- Carries one of the three feet of a 1,950 kg robot arm on a welded mild steel stand, and takes that foot's bolt.
- Datum: the face under the foot, Z = 0, up positive.
- Foot: a flat of about 108 × 84 mm. Its M30 bolt reaches down to Z −43.
- At two of the feet a sleeve of 44.9 mm diameter, reaching down to Z −8, locates the arm.
- Stand: a 25.4 mm plate with its upper face at Z −20 and a 62 mm hole on the bolt's axis.
- Loads: 30 kN of pull in work. When the arm's waist runs into its stop, up to 90 kN sideways.
- All three faces must lie in one plane after the stand is welded.
- 900 a year.

The pad has to be welded to the stand and still give a true face and thread, so I turn it from S235 bar.

The head is 124 mm across and covers the whole foot. It is turned 23 mm high, with its top at Z 3, and milled to 20 mm after welding. Below it a 60 mm spigot enters the 62 mm hole. That leaves 1 mm all round, so a jig can set the pad before it is welded. The spigot is 24 mm long and ends just inside the plate.

M30 runs from Z −5 to the bottom. Above it is a 39 mm seat, 8 mm deep, which is bored out for the sleeve after welding. That takes the first 3 mm of the thread, and the bolt engages 35 mm of what is left. All three pads get it, so there is one part to stock.

A bolt tightened to 250 kN holds about 37 kN by friction at 0.15. The other 53 kN bears on 45 × 6 mm of seat, which is 196 MPa. Bar this thick yields at about 195, so a full overrun may just mark the seat.

The pad lies on the plate, and welding pulls the stand. A head turned to its finished 20 mm would leave nothing to mill, and the three faces would stay out of plane. Welding also shifts the seats, and a sleeve has only 0.1 mm of play in its seat. So I leave 3 mm of metal on the head's top, on the seat's wall and on its floor. After welding, the three faces are milled in one setting down to Z 0. In that same setting the seats are bored to 45 mm, down to Z −8, and the edges of heads and seats are chamfered by 1 mm.

CAD program (build123d, mm):

```python
"""Pedestal pad."""

import math
from collections import defaultdict, namedtuple
from build123d import *

STOCK = 3
Seat = namedtuple("Seat", "plane steps cored", defaults=(0,))  # steps: (diameter, depth), widest first
Facing = namedtuple("Facing", "plane d bore height", defaults=(0, STOCK + 2))  # d: a diameter, or length and width
Turning = namedtuple("Turning", "start outside inside edge", defaults=((), 0.5))  # (diameter, up to z) in turn


def polar(r, angle, about=(0, 0)):
    return about[0] + r * math.cos(math.radians(angle)), about[1] + r * math.sin(math.radians(angle))


def four(x, y, about=(0, 0)):
    return [(about[0] + i * x, about[1] + j * y) for i, j in ((1, 1), (-1, 1), (-1, -1), (1, -1))]


def pilot(holes):
    """Diameter and full depth of the drill that comes first."""
    if holes.kind == "tap":
        return round(holes.d - holes.pitch + 0.001, 1), holes.depth + 2 * holes.pitch
    if holes.kind == "ream":
        return (holes.d - 0.2 if holes.d <= 13 else math.ceil(holes.d * 2 - 1) / 2), holes.depth + holes.run_out
    return holes.d, holes.depth


def flat_drill(d):
    return d > 25


def spun(profile, plane=Plane.XY):
    """A solid of revolution about the plane's normal, from (radius, height) or (radius, height, fillet)."""
    with BuildPart() as part:
        with BuildSketch(Plane.XZ) as section:
            if any(len(p) > 2 for p in profile):
                add(belt(corners([(*p, 0)[:3] for p in profile])))
            else:
                Polygon(*[p for p, q in zip(profile, profile[1:] + profile[:1]) if math.dist(p, q) > 1e-6], align=None)
        revolve(section.sketch, Axis.Z)
    return plane.location * part.part


def corners(points):
    """The circles that round a polygon's corners (x, y, radius)."""
    if sum(a[0] * b[1] - a[1] * b[0] for a, b in zip(points, points[1:] + points[:1])) < 0:
        points = points[::-1]
    circles = []
    for before, (x, y, r), after in zip(points[-1:] + points[:-1], points, points[1:] + points[:1]):
        u, v = ((Vector(p[:2]) - Vector(x, y)).normalized() for p in (before, after))
        centre = Vector(x, y) + (u + v) * (r / u.cross(v).length if r else 0)
        circles.append((centre.X, centre.Y, math.copysign(r, v.cross(u).Z)))
    return circles


def belt(circles, grow=0):
    """The outline drawn tight round circles (x, y, radius), anticlockwise; a negative radius is a hollow."""
    wheels = [(Vector(x, y), r + grow) for x, y, r in circles]
    pairs = list(zip(wheels, wheels[1:] + wheels[:1]))
    normals = [math.degrees(math.atan2((b - a).Y, (b - a).X) - math.acos((p - q) / (b - a).length)) for (a, p), (b, q) in pairs]
    edges = []
    for ((a, p), (b, q)), comes, goes in zip(pairs, normals[-1:] + normals[:-1], normals):
        wrap = (goes - comes) % 360 if p > 0 else -((comes - goes) % 360)
        if p:
            edges.append(Edge.make_three_point_arc(*(a + Vector(polar(p, comes + wrap * t)) for t in (0, 0.5, 1))))
        edges.append(Edge.make_line(a + Vector(polar(p, goes)), b + Vector(polar(q, goes))))
    return Face(Wire(edges))


def prism(circles, z0, z1, plane=Plane.XY):
    return plane.location * Solid.extrude(Pos(0, 0, z0) * belt(circles), (0, 0, z1 - z0))


def contour(start, steps, edge, way=1):
    """The (radius, z) outline of stepped diameters, each outer corner chamfered; way is -1 in a bore."""
    points, radii = [], [d / 2 for d, _ in steps]
    for k, (r, (_, end)) in enumerate(zip(radii, steps)):
        inner_edge = 0 if way < 0 and r < 17 else edge  # the steps of narrow bores are drilled
        cuts = [min(inner_edge, max(way * (r - radii[n]) / 2, 0)) if 0 <= n < len(radii) else edge for n in (k - 1, k + 1)]
        a, b = (c if r and c >= 0.2 else 0 for c in cuts)
        points += [(r - way * a, start), (r, start + a), (r, end - b), (r - way * b, end)]
        start = end
    return [p for p, q in zip(points, points[1:] + [None]) if p != q]


def turned(t):
    """A turned body along Z."""
    inside = t.inside or [(0, t.outside[-1][1])]
    return spun(contour(t.start, t.outside, t.edge) + contour(t.start, inside, t.edge, -1)[::-1])


def sleeve(d, bore, z0, z1):
    return spun([(bore / 2, z0), (d / 2, z0), (d / 2, z1), (bore / 2, z1)])


def machine(*cuts):
    """Takes faces, seats and holes out of the piece that is being built."""
    waste = defaultdict(list)
    for cut in cuts:
        if isinstance(cut, Facing) and isinstance(cut.d, tuple):
            tools = [prism([(*p, 0) for p in four(cut.d[0] / 2, cut.d[1] / 2)], 0, cut.height, cut.plane)]
        elif isinstance(cut, Facing):
            tools = [cut.plane.location * sleeve(cut.d, cut.bore, 0, cut.height)]
        elif isinstance(cut, Seat):
            r, tops = cut.steps[0][0] / 2, [0.5] + [depth for _, depth in cut.steps]
            walls = [p for (d, depth), top in zip(cut.steps, tops) for p in ((d / 2, -top), (d / 2, -depth))]
            tools = [spun([(0, STOCK), (r, STOCK), (r, 0.01), (r + 0.51, 0.01), *walls, (0, -tops[-1])], cut.plane)]
        else:
            d, depth = pilot(cut)
            mouth, sunk = cut.sink or (cut.d, 0)
            point = 0 if flat_drill(d) else 0.3 * d
            shoulder = [(mouth / 2, -sunk), (cut.d / 2, -sunk)] if sunk else []
            hole = spun([(0, 2), (mouth / 2, 2), *shoulder, (cut.d / 2, -cut.depth), (d / 2, -cut.depth), (d / 2, -depth), (0, -depth - point)])
            tools = [cut.plane.location * Pos(*p) * hole for p in cut.points]
        waste[type(cut)] += tools
    for tools in waste.values():
        add(tools, mode=Mode.SUBTRACT)


SLEEVE_D = 45


def drilled(turning, *holes):
    with BuildPart() as part:
        add(turned(turning))
        machine(*holes)
    return part.part


PAD_HEIGHT = 20
PAD_SPIGOT = 60
# As turned: the face is milled to Z 0, and the seat bored to SLEEVE_D and Z -8, once the pads are welded to the stand
PEDESTAL_PAD = Turning(-PAD_HEIGHT - 24, [(PAD_SPIGOT, -PAD_HEIGHT), (124, STOCK)], [(30, STOCK - 8), (SLEEVE_D - 2 * STOCK, STOCK)], 1)

result = drilled(PEDESTAL_PAD)
```
